A furnace's roof flap is turned through 90° by an actuator at the side of the casing, and this part joins the two, 15 a year. Along its axis, from the flap's middle, the flap has hubs with 10.1 mm bores at ±99 mm, each fixed by a 3 mm cross pin, and turns in 8 mm thick lugs of 10.3 mm bore at ±116; a bracket with a 10.5 mm hole steadies the line at −604, and the actuator's clamp, with an M6 screw at −692, ends with its pointer at −711. The actuator gives at most 20 Nm, the flap needs about 10, hot air leaves beside it, and everything is threaded on from the actuator's side.

Bores and threading-on call for one plain 10 mm diameter from end to end, so bright-drawn C45 keeps its full diameter and is sawn to 844 mm, from −712 to 132.

I check it at the actuator's full 20 Nm. The weakest section is a 3 mm pin hole, where shear is 20,000/146 = 137 N/mm², which C45 bears. Twist matters more. Over the 593 mm from clamp screw to first hub the rod winds up by 8.7°, and by about half of that under the flap's own 10 Nm, so the flap opens a little late. I accept that for a vent. An 8 mm rod would twist by 21°.

A flat 27.5 mm long, milled 1 mm deep at the actuator's end, gives the M6 screw a seat that can't slip round. The two pin holes are drilled in a jig so that both hubs stand at one angle.

The part in CadQuery (millimetres):

```python
"""Flap rod."""

import cadquery as cq

SIDES = (-1, 1)
ROD_D = 10
ROD_X0 = -712
ROD_X1 = 132
ROD_BEARING_X = 116
ROD_FLAT = 4
ROD_FLAT_L = 27.5
FLAP_HUB = 25
FLAP_PIN_D = 3

FLAP_HUBS = [(s * (ROD_BEARING_X - 4.5 - FLAP_HUB / 2), 0) for s in SIDES]

shaft = cq.Workplane("YZ", origin=(ROD_X0, 0, 0)).circle(ROD_D / 2).extrude(ROD_X1 - ROD_X0)

pins = cq.Workplane("XY").pushPoints(FLAP_HUBS).circle(FLAP_PIN_D / 2).extrude(ROD_D, both=True)
shaft = shaft.cut(pins)

# flat for the actuator's screw
flat = (
    cq.Workplane("XY", origin=(ROD_X0, 0, ROD_FLAT))
    .box(ROD_FLAT_L, 2 * ROD_D, ROD_D - ROD_FLAT, centered=(False, True, False))
)
shaft = shaft.cut(flat)

result = shaft
```
